- Soft facing between a metal gripper jaw and a plastic rib.
- Jaw face: flat aluminium, 30 x 29 mm. The facing is glued to it with silicone adhesive, over a primer.
- Two such faces oppose each other, 20.9 mm apart when open and 14.9 mm when shut. With a facing on each, they must let ribs of 14 mm in and still squeeze ribs of 10 mm.
- Ribs are 25 mm high, up to 80 °C, and must not be marked.
- Squeeze 24 N, at most 37 N. The rib pulls sideways with up to 7.1 N on a pair.
- 800 a year, replaceable.

Thickness follows from the two gaps. To let in a 14 mm rib, each pad can be at most (20.9 - 14) / 2 = 3.45 mm. To squeeze a 10 mm rib it must be at least (14.9 - 10) / 2 = 2.45 mm. Sheet of 3 mm lies between them and gives gaps of 14.9 and 8.9 mm.

Silicone stands well over 80 °C and grips smooth plastic. With an estimated friction of 0.7, two pads at 24 N hold 34 N against 7.1 N. Covering the whole jaw face spreads the force: 37 N on 30 x 25 mm of rib is 0.05 MPa, too little to expect a mark.

A flat 30 x 29 mm piece with 0.5 mm corners needs only a steel-rule die, with no mould to pay for.

The model, in build123d:

```python
"""Pad."""

from build123d import *

JAW_W = 30
JAW_H = 29
PAD_T, PAD_R = 3, 0.5

with BuildPart() as pad:
    with BuildSketch():
        RectangleRounded(JAW_W, JAW_H, PAD_R)
    extrude(amount=PAD_T)

result = pad.part
```
